Fifty a year, one per robot: the pivot on one side of a nodding head. It is fixed to the head's cheek plate and turns in a ball bearing in the neck's yoke.

Measured outward from the yoke's outer face, along the pivot axis:
- The bearing, 8 x 16 x 5 mm, starts at that face and goes 5 mm inward.
- The cheek plate, 3 mm aluminium, lies from 3.5 to 6.5 mm. It has a 10.2 mm hole and four M3 threads on a 16 mm circle.
- A neck cover's wall starts at 15.5 mm, with a 30 mm opening on the axis. The pivot must go in through that opening, after the cover.

The head weighs 2.4 kg. A 60 N shove, 155 mm above the axis, drives it against a hard stop 36 mm below. It nods 15 degrees each way, and must not shift sideways.

At the stop the shove becomes 60 x 155 / 36 = 258 N. With the shove itself, the pivot carries about 320 N.

It goes in from outside, so it is one turned piece with its flange at the outer end. The flange is 24 mm across, which passes the 30 mm opening, and 3 mm thick. Four M3 screws hold it to the cheek.

A 10 mm neck, 6.5 mm long, reaches through the cheek and across the gap, and its shoulder stops on the bearing's inner ring. That length fixes where the head sits sideways. The shoulder's edge is broken by only 0.1 mm, which leaves a face 9.8 mm across: the 0.5 mm lead-in of the other edges would leave 9 mm, and the ring's rounded corner can reach as far.

The 8 mm journal is 6 mm long, 1 mm more than the bearing, with a light interference. The neck has 0.1 mm of room all round in the cheek's hole, so bending is greatest at the flange, 9 mm from the bearing's middle: 320 x 9 / 98 = 29 MPa. Strength therefore leaves the choice free, and I take free-cutting steel for a clean bearing seat, blackened against rust.

CAD program (CadQuery, mm):

```python
"""Pitch pin. z runs inward from the flange's outer face, which lies 9.5 mm outside the yoke's outer face."""

import cadquery as cq

CLEAR = {2: 2.4, 3: 3.4, 4: 4.5, 5: 5.5, 6: 6.6, 8: 9}  # clearance holes
LEAD_IN = 0.5
SEAT_BREAK = 0.1  # on the shoulder's edge, so that its face reaches past the bearing ring's rounded corner
GRIP = 0.01
HORN_D = 24
HORN_HIGH = 6
HORN_HOLES_D = 16
YOKE_HALF = 35
PITCH_BEARING = (8, 16, 5)  # 688
LIFT_PLAY = 0.5
CHEEK_X = YOKE_HALF + HORN_HIGH + LIFT_PLAY

# flange
pin = (
    cq.Workplane("XY")
    .circle(HORN_D / 2)
    .extrude(3)
    .edges("%CIRCLE")
    .chamfer(LEAD_IN)
    .faces(">Z")
    .workplane()
    .polarArray(HORN_HOLES_D / 2, 45, 360, 4)
    .hole(CLEAR[3])
)

# shoulder
pin = (
    pin.faces(">Z")
    .workplane()
    .circle(10 / 2)
    .extrude(CHEEK_X - YOKE_HALF)
    .faces(">Z")
    .edges()
    .chamfer(SEAT_BREAK)
)

# bearing seat
pin = (
    pin.faces(">Z")
    .workplane()
    .circle((PITCH_BEARING[0] + GRIP / 2) / 2)  # k5
    .extrude(6)
    .faces(">Z")
    .edges()
    .chamfer(LEAD_IN)
)

result = pin
```
